Half of a small gearmotor's housing, on the wheel side; 4,000 a year. Datum: output axis at the split plane, z toward the wheel, motor toward -x, sizes in mm.

- Output journal 7.0, with its shoulder at z 6.9. Bearing load 42 N.
- Gear pin 2.0 at x -11.25, ending at z 8.4. Its last gear ends at z 7.0.
- Gears up to 17.9 across turn on both axes.
- The other half brings 1.6 pegs, 2 long, at (8.5, ±8.5) and (-23.8, ±9.1), and 1.9 tapping screws at (-22.9, ±4.9) that reach z 5.6.
- Motor along x: 20.4 across, flats at z ±7.7, front face at x -25.8, nose 6.15 x 1.6.
- A strap pulls the motor in. Its eye is 5.8 wide, with its front edge at x -29.
- M3 mounting screws at (-20.5, ±8.75).
- Mounting tabs touch at z 9.4; height at most 22.4.

The housing needs a gear pocket, bearings and a motor bed in one piece, so I mould it in ABS, parted at the split. The box's walls are 1.2 mm, the cradle's 0.9 mm on the round side and 1.05 mm on the flat, and the pocket has 0.6 degrees of draft.

The output journal runs in a plain 7.2 mm hole. A boss reaches in to z 7.1, which makes the bearing 2.3 mm long: 42 / (7 x 2.3) = 2.6 MPa. A second boss ends at the same height and leaves the pin's gears 0.1 mm. The pin sits in a 2.04 mm hole.

Peg holes are 1.7 mm. The screws cut their thread in 1.5 mm pilots and go 5.6 mm deep, point included. The mounting holes are 3.2 mm at the outer face and widen toward the split.

The half cradle runs 11.6 mm along the motor with 0.05 mm of clearance. Outside it, a ramped lug 4.4 mm wide and 1.8 mm high catches the strap's eye. The closed end carries a small ear with a 2.6 mm hole.

CAD program (build123d, mm):

```python
"""Gearbox cover. The half that faces the wheel."""

import functools
import math
from build123d import *

DRAFT = 0.6  # degrees, on deep moulded walls and the mounting holes; the holes for journal, pin and pegs have none
SLOPE = math.tan(math.radians(DRAFT))
BOTH = (1, -1)
BASE = (Align.CENTER, Align.CENTER, Align.MIN)
BOX_HALF_H, BOX_HALF_W, BOX_FRONT, BOX_CORNER_R, BOX_WALL = 11.2, 9.4, -25.8, 4.0, 1.2
CRADLE_END, CRADLE_R, CRADLE_FLAT, CRADLE_PLAY = -37.4, 11.15, 8.8, 0.05
MOUNT_X, MOUNT_Y, M3_HOLE = -20.5, 8.75, 3.2
EAR_L, EAR_W, EAR_T, EAR_HOLE = 5.0, 5.0, 1.3, 2.6
LUG_X, LUG_L, LUG_W, LUG_H = -29.0, 3.0, 4.4, 1.8
PEGS = ((8.5, 8.5), (-23.8, 9.1))
PEG_H = 2.0
PEG_HOLE = 1.7
CASE_SCREW_X, CASE_SCREW_Y, CASE_SCREW_Z = -22.9, 4.9, 7.4
CASE_SCREW_L = 13
CASE_SCREW_PILOT = 1.5
JOURNAL_HOLE = 7.2
THRUST_Z = 7.1
MODULE = 0.5
FIRST_PINION, SECOND_WHEEL = (15, 0.3, 1.1, 1.6), (30, -0.3, 1.35, 1.35)
PIN_X = -MODULE * (FIRST_PINION[0] + SECOND_WHEEL[0]) / 2
PIN_L = 18
PIN_FROM = -9.6
PIN_SEAT = 2.04
GEAR_HUB_D = 4.4
COLLAR_D = 9.0
MOTOR_D = 20.4
MOTOR_FLATS = 15.4
NOSE_D = 6.15
NOSE_L = 1.6


def double_d(plane, d, flats):
    """A circle with two flats that face the plane's x."""
    with BuildSketch(plane) as sketch:
        Circle(d / 2)
        Rectangle(flats, d + 1, mode=Mode.INTERSECT)
    return sketch.sketch


def box_outline(inset=0.0):
    with BuildSketch() as sketch:
        with Locations((BOX_FRONT + inset, 0)):
            Rectangle(BOX_HALF_H - BOX_FRONT - 2 * inset, 2 * (BOX_HALF_H - inset), align=(Align.MIN, Align.CENTER))
        fillet(sketch.vertices().group_by(Axis.X)[-1], BOX_CORNER_R - inset)
    return sketch.sketch


def gear_room():
    """The pocket for the gears, round the bosses of pegs and screws."""
    wall = BOX_HALF_H - BOX_WALL
    screw_x, screw_y, mount_x, mount_y, peg = CASE_SCREW_X + 2.1, CASE_SCREW_Y - 2.0, MOUNT_X + 2.6, MOUNT_Y - 2.6, PEGS[0][0] - 1.8
    corners = [(BOX_FRONT + BOX_WALL, screw_y, 0.3), (screw_x, screw_y, 1.8), (screw_x, mount_y, 0.3), (mount_x, mount_y, 2.3), (mount_x, wall, 0.5), (peg, wall, 0.5), (peg, peg, 1.8), (wall, peg, 0.5)]
    corners += [(x, -y, r) for x, y, r in corners[::-1]]
    with BuildSketch() as sketch:
        Polygon(*[c[:2] for c in corners[::-1]], align=None)
        for x, y, r in corners:
            fillet(sketch.vertices().sort_by_distance((x, y, 0))[0], r)
    return sketch.sketch


def cradle_section(r, flat):
    """Across the motor's cradle, at the gearbox's front."""
    return double_d(Plane((BOX_FRONT, 0, 0), x_dir=(0, 0, 1), z_dir=(-1, 0, 0)), 2 * r, 2 * flat)


@functools.cache
def gearbox_half():
    """What both halves share. They are split at z = 0."""
    floor = BOX_HALF_W - BOX_WALL
    with BuildPart() as half:
        extrude(box_outline(), BOX_HALF_W, taper=DRAFT)
        fillet(half.faces().sort_by(Axis.Z)[-1].edges(), 0.5)
        room = extrude(gear_room(), floor, dir=(0, 0, 1), mode=Mode.PRIVATE).solid()
        add(room.draft(room.faces().filter_by(Axis.Z, reverse=True), Plane.XY, DRAFT), mode=Mode.SUBTRACT)
        # Cradle for the motor, and the bore for its nose
        extrude(cradle_section(CRADLE_R, CRADLE_FLAT).translate((0.4, 0, 0)), BOX_FRONT - CRADLE_END + 0.4)
        bed = extrude(cradle_section(MOTOR_D / 2 + CRADLE_PLAY, MOTOR_FLATS / 2 + CRADLE_PLAY).translate((0.3, 0, 0)), 1 + BOX_FRONT - CRADLE_END, mode=Mode.PRIVATE)
        add(bed.split(Plane((BOX_FRONT, 0, MOTOR_FLATS / 2), z_dir=(-1, 0, -SLOPE))), mode=Mode.SUBTRACT)
        with Locations(Plane.YZ.offset(BOX_FRONT)):
            Cylinder(NOSE_D / 2 + CRADLE_PLAY, NOSE_L + 0.2, align=BASE, mode=Mode.SUBTRACT)
        split(bisect_by=Plane.XY)
        # Ramped lug for the strap
        with BuildSketch(Plane.XZ):
            Polygon((LUG_X - LUG_L, CRADLE_FLAT), (LUG_X, CRADLE_FLAT), (LUG_X, CRADLE_FLAT + LUG_H), (LUG_X - 0.8, CRADLE_FLAT + LUG_H), align=None)
        extrude(amount=LUG_W / 2, both=True)
        # Ear at the closed end
        with BuildSketch() as ear:
            with Locations((BOX_HALF_H - 0.5, 0)):
                Rectangle(EAR_L + 0.5, EAR_W, align=(Align.MIN, Align.CENTER))
            fillet(ear.vertices().group_by(Axis.X)[-1], 0.8)
            with Locations((BOX_HALF_H + EAR_L / 2, 0)):
                Circle(EAR_HOLE / 2, mode=Mode.SUBTRACT)
        extrude(amount=EAR_T)
        # Plain bearing of the output shaft, and the two mounting holes
        with Locations((0, 0, THRUST_Z)):
            Cone(COLLAR_D / 2, COLLAR_D / 2 + 0.2, floor - THRUST_Z, align=BASE)
        Cylinder(JOURNAL_HOLE / 2, BOX_HALF_W, align=BASE, mode=Mode.SUBTRACT)
        with Locations(*[(MOUNT_X, side * MOUNT_Y) for side in BOTH]):
            Cone(M3_HOLE / 2 + BOX_HALF_W * SLOPE, M3_HOLE / 2, BOX_HALF_W, align=BASE, mode=Mode.SUBTRACT)
    return half.part


floor = BOX_HALF_W - BOX_WALL
with BuildPart() as cover:
    add(gearbox_half())
    with Locations((PIN_X, 0, THRUST_Z)):
        Cone(GEAR_HUB_D / 2, GEAR_HUB_D / 2 + 0.1, floor - THRUST_Z, align=BASE)
    with Locations((PIN_X, 0)):
        Cylinder(PIN_SEAT / 2, PIN_FROM + PIN_L + 0.15, align=BASE, mode=Mode.SUBTRACT)
    with Locations((PIN_X, 0, THRUST_Z)):
        Cone(PIN_SEAT / 2 + 0.3, PIN_SEAT / 2, 0.3, align=BASE, mode=Mode.SUBTRACT)
    with Locations(*[(x, side * y) for x, y in PEGS for side in BOTH]):
        Cylinder(PEG_HOLE / 2, PEG_H + 0.6, align=BASE, mode=Mode.SUBTRACT)
    with Locations(*[(CASE_SCREW_X, side * CASE_SCREW_Y) for side in BOTH]):
        Cone(CASE_SCREW_PILOT / 2 + 0.04, CASE_SCREW_PILOT / 2 - 0.04, CASE_SCREW_L - CASE_SCREW_Z + 1.5, align=BASE, mode=Mode.SUBTRACT)

result = cover.part
```
